Two of these parts on each instrument, 2,000 a year, join a clear polycarbonate lid to the rim of a spill tray and stop it when it is 105° open. Taking the 3 mm hinge pin as datum with the lid shut, the lid's rear wall stands 7.3 mm in front, leans 1.5° away from the pin toward its top and offers a strip 14.4 mm wide, from 3 mm below the pin to 23 mm above; the tray's rim lies 4 mm below the pin and runs 5 mm behind it. The pin is held in lugs 16 mm apart, with an O-ring of 3 mm bore and 2 mm cord on each side that must be squeezed to 1.5 mm to brake the lid, and a user may push the open lid with 30 N at its far edge, 100 mm from the pin.

The stop decides the shape. A flat heel, 4 mm long and 4 mm from the pin's centre, is set so that after 105 degrees it lies flat on the rim. A push of 30 N at 100 mm then puts 30 x 0.1 / 2 = 1.5 N m on each leaf, and a flat face spreads the contact better than a corner.

The leaf is glued to the lid over 13 x 20 mm, on a face that follows the wall's slope. It is 4.5 mm thick beside the heel, where the load enters, and thins to 2 mm at its free end.

The width of 13 mm leaves 1.5 mm to each lug, which squeezes the O-rings as asked. The knuckle is 7 mm across, the same as the rings, so they bear on their full face. It clears the rim by 0.5 mm.

Polycarbonate matches the lid, so both grow alike when warm. The mould parts across the pin, at mid-width. The 3.2 mm hole then lies along the pull and needs no slide.

CAD program (FreeCAD, mm):

```python
"""Hinge leaf. About its pin, which lies along Z; the heel lands on the tray's rim when the lid is open."""

import math
import FreeCAD as App
import Part
from FreeCAD import Vector

TRAY_H = 20
LID_D = 92
LID_Z = 9.5
LID_H = 39.5
LID_DRAFT = 1.5
LEAF_W = 13
LEAF_T = 2
LEAF_ROOT = 4.5
LEAF_H = 18
HINGE_Y = 54
HINGE_UP = 4
KNUCKLE_R = 3.5
PIN_D = 3
LID_OPEN = 105
HINGE_Z = TRAY_H + HINGE_UP


def tan(degrees):
    return math.tan(math.radians(degrees))


def polar(radius, degrees):
    return radius * math.cos(math.radians(degrees)), radius * math.sin(math.radians(degrees))


def lid_back(z):
    """Half the lid's depth at a height above its edge."""
    return LID_D / 2 + (LID_H - z) * tan(LID_DRAFT)


wall = lambda v: lid_back(HINGE_Z - LID_Z + v) - HINGE_Y
heel, tip = polar(HINGE_UP, LID_OPEN - 90), polar(HINGE_UP * math.sqrt(2), LID_OPEN - 45)
points = [(wall(-2), -2), (0, -2), heel, tip, (wall(tip[1]) + LEAF_ROOT, tip[1]), (wall(LEAF_H) + LEAF_T, LEAF_H), (wall(LEAF_H), LEAF_H)]
half_w = LEAF_W / 2
inset = half_w * tan(0.5)
pin_r = PIN_D / 2 + 0.1

# One half, tapering from the middle to its end
outline = Part.makePolygon([Vector(x, y, 0) for x, y in points + points[:1]])
end = outline.makeOffset2D(-inset, join=2).Wires[0].translated(Vector(0, 0, half_w))
half = Part.makeLoft([outline, end], True, True)
half = half.fuse(Part.makeCone(KNUCKLE_R, KNUCKLE_R - inset, half_w))
half = half.cut(Part.makeCone(pin_r, pin_r + inset, half_w))

leaf = half.fuse(half.mirror(Vector(0, 0, 0), Vector(0, 0, 1))).removeSplitter()

result = leaf
Part.show(result)
```
